This wheel presses on the back of a pool robot's rubber-like drive track and bends it round by about 74° beside the drive pulley. Measure everything from the chassis wall.

It turns on a fixed plastic post, 10.7 mm across at the wall and 10.0 mm at its end, 33 mm out, where a side plate closes the gap. A radius of 0.5 mm runs round the post's root. The track lies between 7 and 29 mm, and the tips of its lugs must run 17 mm from the post's axis. The track must not wander outward. Another post, 9.1 mm across at the wall and 8.4 mm at its end, stands with its axis 25.3 mm from ours, over the full gap.

The track pushes with up to 115 N, at less than 100 rpm, in either direction. It all runs in pool water with sand, without grease. Four a robot make 80,000 a year.

A ball bearing would rust or fill with sand, and the load is small: 115 N on a bore of 10 by 32 mm is under 0.4 MPa. So the wheel is moulded in acetal and runs straight on the post, wet, with 0.2 mm of play a side. The bore tapers as the post does, which keeps that play even and gives the mould its draft.

The bore's mouth toward the chassis has a chamfer of 0.5 mm at 45°. 0.3 mm from the wall the radius at the post's root still stands 0.04 mm proud, so under load a sharp mouth would ride on it. The chamfer clears that radius even when the hub slides up to the wall, and leaves the hub's end face 1.4 mm wide.

The hub is 32.4 mm long and leaves 0.3 mm at either end of the gap. It reaches past the track on both sides, so the push doesn't tip the wheel. The rim is 34 mm across and spans from 6.5 to 29.5 mm. Outboard of it a flange of 40 mm holds the track in; it clears the neighbouring post by about 1 mm.

The flange is also the web that joins rim and hub. The space between them is open toward the chassis, so walls stay between 1.9 and 2.6 mm, and one core forms rim, hub and bore.

CAD program (OpenSCAD, mm):

```openscad
// Guide wheel. z runs outward from the robot's middle plane; the chassis wall is at z = 151.

$fn = 96;

WALL = 2.5;
FINE_DRAFT = 0.6;
// inside corners: between walls; at ribs, and where another piece lies close
CORNER_R = 1.2;
ROOT_R = 0.5;
TRACK_IN = 158;
TRACK_OUT = 180;
GUIDE_R = 17;
GUIDE_AXLE_D = 10;
FLANGE_IN = TRACK_IN - 0.5;
FLANGE_OUT = TRACK_OUT + 0.5;
CHASSIS_Y = 151;
PLATE_FLOOR = 184;

function lean(length, angle) = abs(length) * tan(angle);

function xy(p) = [p[0], p[1]];
function unit(v) = v / norm(v);

// The arc that rounds corner p between its neighbours a and b
function arc(a, p, b, radius, steps = 12) =
    let (
        u = unit(a - p),
        v = unit(b - p),
        half = acos(u * v) / 2,
        centre = p + unit(u + v) * radius / sin(half),
        from = p + u * radius / tan(half) - centre,
        start = atan2(from[1], from[0]),
        sweep = sign(u[1] * v[0] - u[0] * v[1]) * (180 - 2 * half)
    )
    [for (i = [0 : steps])
        centre + radius * [cos(start + sweep * i / steps), sin(start + sweep * i / steps)]];

function rounded(points) =
    let (n = len(points))
    [for (i = [0 : n - 1])
        let (p = points[i])
        each len(p) == 3
            ? arc(xy(points[(i + n - 1) % n]), xy(p), xy(points[(i + 1) % n]), p[2])
            : [p]];

// A section (radius, z) revolved about an upright axis; a third number rounds that corner.
module turned(points) {
    rotate_extrude() polygon(rounded(points));
}

// Holds the track down beside the pulley
bore = GUIDE_AXLE_D / 2 + 0.2;
inner = CHASSIS_Y + 0.3;
end = PLATE_FLOOR - 0.3;
mouth = bore + lean(end - inner - ROOT_R, FINE_DRAFT); // from here a chamfer clears the radius at the post's root

module wheel() {
    hub = [
        [bore, end],
        [mouth, inner + ROOT_R],
        [mouth + ROOT_R, inner],
        [bore + 2.2, inner],
        [bore + 2.6, FLANGE_OUT, CORNER_R]
    ];
    rim = [
        [GUIDE_R - 2.6, FLANGE_OUT, CORNER_R],
        [GUIDE_R - 2.3, FLANGE_IN],
        [GUIDE_R - 0.25, FLANGE_IN],
        [GUIDE_R, FLANGE_OUT, ROOT_R],
        [GUIDE_R + 3, FLANGE_OUT],
        [GUIDE_R + 3, FLANGE_OUT + WALL]
    ];
    turned(concat(hub, rim, [
        [bore + 2.4, FLANGE_OUT + WALL, ROOT_R],
        [bore + 2.3, end]
    ]));
}

wheel();
```
